The fixed foot of a palletizing robot arm carries about 120 kg of turning arm, 1,100 N m of tilting moment and 1,000 N m about the vertical axis, in a dusty hall; 400 are needed a year. Measured from the floor and that axis, it bolts down with four M16 on a 330 mm square, and carries a reducer's 148 mm output plate on a face 152 mm up, held from below by six M10 on a 116 mm circle with grease above them, round a 50 mm cable tube; the reducer's 222 mm case turns above that face, under a turntable whose underside is at 207 mm. Behind the axis it also takes a stop block, 78 × 100 mm, on a face 127 mm up and 152 to 230 mm back, and a connector panel 251 mm back, over an opening 222 mm wide and 88 mm high that starts 22 mm up. When the arm runs into the stop at speed, a pin in the block bends, which limits the blow to about 26 kN, sideways, 184 mm up and 168 mm back, or 4,400 N m about the axis.

The shape is a hollow column with a box on its back, and weight low down does no harm, so I sand cast it in iron. A core forms the bell-shaped room, which is open below for the screws and cables. Stress hardly matters in the column: a ring of 130 mm radius and 8 mm wall sees 1,100,000 / (π × 130² × 8) = 2.6 MPa, and a blow on the stop twists it with 4,400,000 / (2 × π × 130² × 8) = 5.2 MPa. The wall is about 8 mm because iron has to fill it.

The box's roof is the weak spot. A blow on the stop tips it with 26,000 × (184 − 127) = 1,480,000 N mm. If only the box's sides held it, some 250 mm apart under the block's rear half, the 8 mm roof would see 1,480,000 / 250 × 67 / (100 × 8² / 6) = 372 MPa where its thick part ends, 67 mm from a side, taking 100 mm of its length. Grey iron breaks at 200 to 250 MPa. The column helps, but I have not worked out how much, so before the pattern is made the roof must be 14 mm thick right out to the sides. At the block's edge, 75 mm from a side, it then sees 1,480,000 / 250 × 75 / (100 × 14² / 6) = 136 MPa.

The deck is 20 mm thick where the reducer sits. A recess 3 mm deep centres the output plate, and each M10 hole has an O-ring seat, since grease stands above. The column goes on up to 205 mm round the reducer, leaving 2 mm under the turntable.

The foot is 400 mm square and 20 mm thick, pocketed 11 mm deep underneath so that only its rim, ribs, bolt pads and the ring round the opening are machined. The box widens to 260 mm at the panel, and its roof is thickened under the stop block.

The model, in CadQuery:

```python
"""Base."""

import math
import cadquery as cq

DRAFT = 1.5
SLOPE = math.tan(math.radians(DRAFT))
LEAD_IN = 0.5
EDGE_BREAK = 0.4  # on the cut edges that a hand meets
PITCH = {3: 0.5, 4: 0.7, 5: 0.8, 6: 1, 8: 1.25, 10: 1.5, 12: 1.75}
CLEAR = {3: 3.4, 4: 4.5, 5: 5.5, 6: 6.6, 8: 9, 10: 11, 12: 13.5}


def polar(r, angle, at=(0, 0)):
    return (at[0] + r * math.cos(math.radians(angle)), at[1] + r * math.sin(math.radians(angle)))


def circle_of(pcd, count, start=0, at=(0, 0)):
    return [polar(pcd / 2, start + 360 * k / count, at) for k in range(count)]


def top(z):
    """A face that looks along +z."""
    return cq.Plane((0, 0, z), (1, 0, 0), (0, 0, 1))


def under(z):
    """A face that looks along -z; its y is the piece's -y."""
    return cq.Plane((0, 0, z), (1, 0, 0), (0, 0, -1))


def behind(x):
    """A face that looks along -x; its y is up."""
    return cq.Plane((x, 0, 0), (0, -1, 0), (-1, 0, 0))


def flipped(spots):
    return [(x, -y) for x, y in spots]


class Holes:
    def __init__(self, face, spots, d, depth, kind="drill", sink=None, pitch=None):
        self.face, self.spots, self.d, self.depth = face, spots, d, depth
        self.kind, self.sink, self.pitch = kind, sink, pitch


CORD = 2
GROOVE_DEPTH = 1.6
SLOT_W, SLOT_DEPTH = 6, 4
DOWEL = (8, 24)
HARNESS_CLIP_SCREW = 6
RV50_CARRIER, RV50_OUT_PCD, RV50_OUT_SCREW = 148, 116, 10
CARRIER_PILOT = 3
FOOT, FOOT_T, FOOT_R, BASE_PARTING = 400, 20, 22, 12
BASE_H, COLUMN_R, FLARE_R, FLARE_Z, BEAD_Z = 205, 135, 147, 117, 144
BASE_WALL, WELL_R = 8, 121
FOOT_POCKET = (368, 157, 32, 28, 11)  # under the foot: across, inner radius, ribs, pads, depth
DECK = (132, 152)  # its two machined faces
FLOOR_GRID, FLOOR_BOSS = 330, (44, 23)
BOX_X, BOX_HALF, BOX_TOP, BOX_SHOULDER, BOX_CHAMFER = -251, 100, 124, 83, 20
PANEL_HALF, BOX_TAPER = 130, (-190, -160)  # the box is wider at its panel, and narrows between these x
BOX_OPENING = (222, 22, 110)  # width, from z, to z
FRONT_BOSS = (177, 60, 86)  # to x, width, height
STOP_PAD_Z, STOP_X, STOP_ROOF_Z = 127, -168, BOX_OPENING[2]
STOP_BLOCK = (-230, -152, 100, 35)
FLOOR_HOLES = Holes(top(FLOOR_BOSS[1]), circle_of(FLOOR_GRID * math.sqrt(2), 4, 45), 18, FLOOR_BOSS[1])  # M16
FLOOR_DOWELS = Holes(under(0), [(0, 182), (0, -182)], 12, 12, "ream")
STOP_BLOCK_TAPS = Holes(top(STOP_PAD_Z), [(x, y) for x in (-214, STOP_X) for y in (37, -37)], 10, STOP_PAD_Z - STOP_ROOF_Z, "tap through")
STOP_BLOCK_DOWELS = Holes(top(STOP_PAD_Z), [(-186, 22), (-186, -22)], DOWEL[0], DOWEL[1] / 2, "ream")
PANEL = behind(BOX_X)  # the box's rear face: y is up
PANEL_TAPS = Holes(PANEL, [(s * x, y) for s in (1, -1) for x, y in ((119, 26), (119, 74), (45, 115.5))], 4, 8, "tap")
TUBE_OD = 50
TUBE_TAPS = Holes(under(DECK[0]), circle_of(64, 4, 45), 5, 12, "tap")  # blind: there is grease above
EARTH_TAP = Holes(under(DECK[0]), [(-58, 0)], 5, 10, "tap")
DISC_R = 134
DRAIN_R, DRAIN_ANGLE = 49, 150
BASE_CLIPS = [((STOP_X, -37), 0), ((STOP_X, 37), 17)]


def carrier_screws(pcd):
    """Two groups of three, clear of the crankshafts."""
    return [polar(pcd / 2, a) for a in (60, 90, 120, 240, 270, 300)]


def sealed_holes(face, pcd, screw, depth):
    """A carrier's screws pass its grease, so each has an O-ring at the face."""
    return Holes(face, carrier_screws(pcd), CLEAR[screw], depth, sink=(SCREW_O_RING[screw] + 2 * CORD, GROOVE_DEPTH))


SCREW_O_RING = {10: 11, 12: 14}
GREASE_WAY = 6
DECK_HOLES = sealed_holes(top(DECK[1]), RV50_OUT_PCD, RV50_OUT_SCREW, DECK[1] - DECK[0])
BOX_FLOOR = BASE_PARTING + BASE_WALL
BASE_CLIP_TAPS = Holes(under(FOOT_POCKET[4]), flipped(spot for spot, _ in BASE_CLIPS), HARNESS_CLIP_SCREW, BOX_FLOOR - FOOT_POCKET[4], "tap through")
DRAIN_TAP = Holes(under(DECK[0]), flipped([polar(DRAIN_R, DRAIN_ANGLE)]), 10, 8, "tap", pitch=1)
DRAIN_WAY = Holes(DRAIN_TAP.face, DRAIN_TAP.spots, GREASE_WAY, DECK[1] - DECK[0])
# slots: face, start, end
DRAIN_CHANNEL = (top(DECK[1]), polar(TUBE_OD / 2 - SLOT_W, DRAIN_ANGLE), polar(DRAIN_R + 1, DRAIN_ANGLE))
BASE_ZERO = (top(BASE_H), (0, DISC_R + SLOT_W), (0, WELL_R - 1))
BASE_FACES = [under(0), top(FLOOR_BOSS[1]), top(STOP_PAD_Z), PANEL]


def pitch_of(h):
    return h.pitch or PITCH[h.d]


def drilled_depth(h):
    """How deep the full diameter of a blind hole's drill goes."""
    return h.depth + (3 * pitch_of(h) if h.kind == "tap" else 1.5)


def drill_size(h):
    return round(h.d - pitch_of(h) + 0.01, 1) if h.kind == "tap" else h.d - 0.2


def turned(*points):
    """A half section (radius, z), revolved."""
    return cq.Workplane("XZ").polyline(points).close().revolve(360, (0, 0, 0), (0, 1, 0))


def seat(d, mouth, floor):
    """A bore with its lead-in, to be cut away."""
    way = math.copysign(1, floor - mouth)
    return turned((0, mouth - way * 0.01), (d / 2 + LEAD_IN + 0.01, mouth - way * 0.01), (d / 2, mouth + way * LEAD_IN), (d / 2, floor), (0, floor))


def drill(part, *patterns):
    """Cuts hole patterns in a part."""
    for h in patterns:
        r = h.d / 2
        mouth = [(0, 0.01), (r, 0.01)]
        if h.sink:
            s, deep = h.sink[0] / 2, h.sink[1]
            mouth = [(0, 0.01), (s, 0.01), (s, -deep), (r, -deep)]
        if h.kind in ("tap", "ream"):
            core = drill_size(h) / 2
            point = core / math.tan(math.radians(140) / 2)
            end = [(r, -h.depth), (core, -h.depth), (core, -drilled_depth(h)), (0, -drilled_depth(h) - point)]
        else:
            end = [(r, -h.depth - 0.01), (0, -h.depth - 0.01)]
        cutter = turned(*mouth, *end).val()
        places = [cq.Location(h.face) * cq.Location((x, y, 0)) for x, y in h.spots]
        part = part.cut(cq.Workplane("XY").newObject([cutter.moved(place) for place in places]))
    return part


def cut_slots(part, *slots):
    """Cuts round-ended slots in a part."""
    for face, start, end in slots:
        middle = tuple((a + b) / 2 for a, b in zip(start, end))
        angle = math.degrees(math.atan2(end[1] - start[1], end[0] - start[0]))
        part = part.cut(
            cq.Workplane(face).pushPoints([middle])
            .slot2D(math.dist(start, end) + SLOT_W, SLOT_W, angle).extrude(-SLOT_DEPTH)
        )
    return part


def rims(part, planes):
    """The edges round a part's flat faces that lie in these planes and look their way, and round their openings. A sliver is broken along with its neighbours."""
    return (
        part.faces("%PLANE")
        .filter(lambda f: any(abs(p.toLocalCoords(f.Center()).z) < 0.001 and f.normalAt().dot(p.zDir) > 0.9999 for p in planes))
        .edges()
        .filter(lambda e: e.Length() > 1)
    )


def section(points, *corners):
    """A closed outline, rounded at its corners (point, radius)."""
    outline = cq.Sketch().face(cq.Wire.makePolygon([cq.Vector(x, y, 0) for x, y in points], close=True))
    for (x, y), radius in corners:
        outline = outline.reset().vertices(cq.selectors.NearestToPointSelector((x, y, 0))).fillet(radius)
    return outline.reset()


def pad(x0, x1, y0, y1, r):
    return cq.Sketch().push([((x0 + x1) / 2, (y0 + y1) / 2)]).rect(x1 - x0, y1 - y0).reset().vertices().fillet(r).reset()


def drawn(outline, start, end, radius=0):
    """An outline at z = start, drawn to z = end with draft, and rounded there."""
    part = cq.Workplane("XY").placeSketch(outline).extrude(abs(end - start), taper=DRAFT)
    if radius:
        part = part.faces(">Z").edges().fillet(radius)
    if end < start:
        part = part.mirror("XY")
    return part.translate((0, 0, start))


def boss(r, low, high):
    """A round boss with draft, r at the low end."""
    return turned((0, low), (r, low), (r - (high - low) * SLOPE, high), (0, high))


def box_outline(half, inset=0):
    """The connector box, seen from behind."""
    half, low, high = half - inset, BASE_PARTING + inset, BOX_TOP - inset
    side = [(half, low), (half - 2, BOX_SHOULDER - inset / 4), (half - 2 - BOX_CHAMFER + inset / 2, high)]
    points = [*side, *((-x, y) for x, y in side[::-1])]
    return section(points, *((p, 6) for p in points if p[1] > low + 1))


def connector_box(start, inset=0):
    """From x = start into the column; with inset, the room inside it."""
    ends = [x - inset / 2 for x in BOX_TAPER]
    wide, narrow = (box_outline(half, inset) for half in (PANEL_HALF, BOX_HALF))
    return (
        cq.Workplane(behind(ends[0]))
        .placeSketch(wide, narrow.moved(cq.Location((0, 0, ends[0] - ends[1]))))
        .loft(ruled=True)
        .union(cq.Workplane(behind(ends[0])).placeSketch(wide).extrude(ends[0] - start))
        .union(cq.Workplane(behind(ends[1])).placeSketch(narrow).extrude(ends[1] + 80))
    )


def foot_pocket():
    """The pocket in the foot's +x +y corner."""
    across, inner, rib, pads, depth = FOOT_POCKET
    outline = (
        cq.Sketch()
        .push([((across + rib) / 4, (across + rib) / 4)]).rect((across - rib) / 2, (across - rib) / 2)
        .reset().circle(inner, mode="s")
        .push([(FLOOR_GRID / 2, FLOOR_GRID / 2)]).circle(pads, mode="s")
        .reset().vertices().fillet(6).reset()
    )
    return drawn(outline, -5, depth, 3)


def base_body():
    foot = pad(-FOOT / 2, FOOT / 2, -FOOT / 2, FOOT / 2, FOOT_R)
    column = section(
        [(0, FOOT_T - 1), (FLARE_R + 28, FOOT_T - 1), (FLARE_R + 28, FOOT_T), (FLARE_R + 3, FOOT_T), (COLUMN_R + 1, FLARE_Z), (COLUMN_R + 0.3, BEAD_Z), (COLUMN_R - 1, BEAD_Z + 2),
         (COLUMN_R - 2.2, BASE_H - 8), (COLUMN_R - 7, BASE_H), (WELL_R, BASE_H), (WELL_R - 1.5, DECK[1] - 3), (0, DECK[1] - 3)],
        ((FLARE_R + 3, FOOT_T), 22),
        ((WELL_R - 1.5, DECK[1] - 3), 5),
    )
    body = (
        drawn(foot, BASE_PARTING, 0)
        .union(drawn(foot, BASE_PARTING, FOOT_T, 4))
        .union(cq.Workplane("XZ").placeSketch(column).revolve(360, (0, 0, 0), (0, 1, 0)))
        .union(boss(RV50_CARRIER / 2 + 8, DECK[1] - 4, DECK[1] + CARRIER_PILOT))
        .union(connector_box(BOX_X))
        .union(drawn(pad(STOP_BLOCK[0] - 3, STOP_BLOCK[1] + 3, -STOP_BLOCK[2] / 2 - 3, STOP_BLOCK[2] / 2 + 3, 6), BOX_TOP - 1, STOP_PAD_Z))
        .union(drawn(pad(100, FRONT_BOSS[0], -FRONT_BOSS[1] / 2, FRONT_BOSS[1] / 2, 8), FOOT_T - 1, FRONT_BOSS[2], 3))
    )
    floor_boss = boss(FLOOR_BOSS[0] / 2, FOOT_T - 1, FLOOR_BOSS[1])
    for x, y in FLOOR_HOLES.spots:
        body = body.union(floor_boss.translate((x, y, 0)))
    pocket = foot_pocket()
    for angle in (0, 90, 180, 270):
        body = body.cut(pocket.rotate((0, 0, 0), (0, 0, 1), angle))
    return body


def base_room(past=1):
    bell = section(
        [(0, -past), (FLARE_R + 3 - BASE_WALL + FOOT_T / 7, -past), (FLARE_R + 3 - BASE_WALL + FOOT_T / 7, 0), (COLUMN_R - BASE_WALL - 1.5, DECK[0] + 4), (76, DECK[0] + 4), (72, DECK[0]),
         (0, DECK[0])],
        ((COLUMN_R - BASE_WALL - 1.5, DECK[0] + 4), 8),
    )
    opening = pad(-BOX_OPENING[0] / 2, BOX_OPENING[0] / 2, BOX_OPENING[1], BOX_OPENING[2], 8)
    return (
        connector_box(BOX_X + 14, BASE_WALL)
        .cut(drawn(pad(BOX_X, -70, -STOP_BLOCK[2] / 2 - 8, STOP_BLOCK[2] / 2 + 8, 6), BOX_TOP, STOP_ROOF_Z, 4))  # the roof is thick under the stop block
        .union(cq.Workplane("XZ").placeSketch(bell).revolve(360, (0, 0, 0), (0, 1, 0)))
        .union(cq.Workplane(behind(BOX_X - past)).placeSketch(opening).extrude(-past - 20))
    )


base = base_body().cut(base_room())
base = rims(base, BASE_FACES).chamfer(EDGE_BREAK)
base = base.cut(seat(RV50_CARRIER, DECK[1] + CARRIER_PILOT, DECK[1]))
base = base.cut(seat(TUBE_OD, DECK[0], DECK[1] + 1))
base = drill(base, FLOOR_HOLES, FLOOR_DOWELS, DECK_HOLES, TUBE_TAPS, EARTH_TAP, STOP_BLOCK_TAPS, STOP_BLOCK_DOWELS, PANEL_TAPS, BASE_CLIP_TAPS, DRAIN_TAP, DRAIN_WAY)
base = cut_slots(base, DRAIN_CHANNEL, BASE_ZERO)

result = base
```
